The front bearing of a drill's spindle sits in a separate screwed-in nose, which must also keep grease in and dust out. Measured from the nose's rear end: the gear case offers a 20.5 mm centring bore up to 4 mm, then an M22 x 1.5 thread, and a flat seat at 15.7 mm, against which the nose is tightened from outside with about 7 kN; a 12 x 16 x 20 mm bronze bush starts at the rear end, a felt ring of 16 x 3 mm follows it, and the 12 mm spindle passes through to a turning chuck whose rear face lies at 25 mm. We need 100,000 a year, and the front end stays in sight and gets knocked.

Nearly everything here is round, and the tightening needs flats, so the piece is turned from 35 mm hexagon bar. Free-cutting steel 11SMnPb30 suits the automatic lathe, and zinc plating protects the visible end.

A plain pilot, 0.02 mm smaller than the case's bore, centres the spindle. The thread behind the shoulder ends in a relief of 19.8 mm so that the shoulder can seat. That is the weakest ring: with the 16 mm bore inside it, 107 mm² carry 7 kN at 65 MPa, which this steel stands easily.

Bush and felt share one 16 mm bore, made in one pass from the rear. It ends at a lip with a 13 mm hole, which traps the felt against the bush and clears the spindle by 0.5 mm. The whole is 24.4 mm long and stays 0.6 mm clear of the chuck.

The model, in CadQuery:

```python
"""Nose. z runs along the spindle toward the chuck; the nose's rear end lies at z = 60, so its seat at 15.7 mm is z = 75.7."""

import math

import cadquery as cq

CASE_FRONT = 76
NOSE_AF, NOSE_THREAD, NOSE_PITCH, NOSE_BACK, NOSE_SEAT, NOSE_FRONT = 35, 22, 1.5, 60, CASE_FRONT - 0.3, 84.4  # the thread strips at 17 kN and carries 7
NOSE_PILOT, PILOT_END, NOSE_LIP = NOSE_THREAD - NOSE_PITCH, 64, 13  # the pilot centres the nose
FELT = (11.6, 16, 3)  # bore, outside, width; between bush and lip it keeps grease in and dust out
NOSE_BUSH = (12, 16, 20)
SLIP = 0.02


def turned(profile):
    """The solid that a profile of (diameter, z) points sweeps about z."""
    return (
        cq.Workplane("XZ")
        .polyline([(d / 2, z) for d, z in profile])
        .close()
        .revolve(360, (0, 0, 0), (0, 1, 0))
    )


def shaft(profile):
    return turned([(0, profile[0][1]), *profile, (0, profile[-1][1])])


NOSE = [(NOSE_PILOT - 1, NOSE_BACK), (NOSE_PILOT - SLIP, NOSE_BACK + 0.5), (NOSE_PILOT - SLIP, PILOT_END + 2), (NOSE_THREAD, PILOT_END + 2.7),
        (NOSE_THREAD, NOSE_SEAT - 3.5), (NOSE_THREAD - 2.2, NOSE_SEAT - 2.5), (NOSE_THREAD - 2.2, NOSE_SEAT),
        (NOSE_AF - 2, NOSE_SEAT), (NOSE_AF - 2, CASE_FRONT + 3), (NOSE_AF + 0.8, CASE_FRONT + 3), (NOSE_AF + 4, NOSE_FRONT - 0.6), (NOSE_AF + 4, NOSE_FRONT)]
FELT_Z = NOSE_BACK + NOSE_BUSH[2]
NOSE_BORE = [(NOSE_BUSH[1] + 0.6, NOSE_BACK), (NOSE_BUSH[1], NOSE_BACK + 0.5), (NOSE_BUSH[1], FELT_Z + FELT[2]), (NOSE_LIP, FELT_Z + FELT[2]), (NOSE_LIP, NOSE_FRONT)]

nose = (
    cq.Workplane("XY")
    .workplane(offset=NOSE_BACK)
    .polygon(6, NOSE_AF / math.cos(math.pi / 6))
    .extrude(NOSE_FRONT - NOSE_BACK)
    .intersect(shaft(NOSE))
    .cut(shaft(NOSE_BORE))
)

result = nose
```
